A clamp arm of soft structural steel, 12 mm thick, swings on 7.45 mm stainless pivots. It needs a running surface that outlasts 500,000 cycles. Please design the bush that goes between arm and pivot.

The arm has a reamed 10 mm hole right through, and the bush must stay put in it. Fork walls stand 0.25 mm from each face of the arm, so the bush may not project. The load reaches 5.8 kN across the axis when the clamp is locked, and the swing is up to 91°. Grease goes in at assembly and cannot be topped up later. Chips and coolant are about. The yearly number is 4,000.

Grease that is never renewed needs somewhere to stay, so the bore has a recess. It is 8 mm in diameter and 1.5 mm long, midway between two lands of 5.25 mm. I keep it that short because the lands carry the load. Less their 0.3 mm lead-ins they offer 2 x 4.95 x 7.5 = 74 mm², and 5.8 kN makes 78 MPa.

That is too much for soft steel to run under for half a million cycles, so the bush is turned from 16MnCr5, case hardened, and ground inside and out. The 7.5 mm bore leaves 0.05 mm of play on the pivot, less what pressing in takes up. The outside is 10.03 mm, which holds by a 0.03 mm press fit. At 12 mm long it ends flush with the arm.

The model, in CadQuery:

```python
"""Short bush."""

import cadquery as cq

ARM_T = 6
RIVET_D = 7.5
BUSH_D, BUSH_LAND, GREASE_ROOM_D = 10, 5.25, 8  # the grease lies between a land at each end of the bore
PRESS = 0.03  # interference of the bush in the arm's reamed hole
LEAD_IN = 0.3

length = 2 * ARM_T

grease_room = (
    cq.Workplane("XY")
    .workplane(offset=BUSH_LAND)
    .circle(GREASE_ROOM_D / 2)
    .extrude(length - 2 * BUSH_LAND)
)

bush = (
    cq.Workplane("XY")
    .circle((BUSH_D + PRESS) / 2)
    .circle(RIVET_D / 2)
    .extrude(length)
    .edges("%CIRCLE")
    .chamfer(LEAD_IN)
    .cut(grease_room)
)

result = bush
```
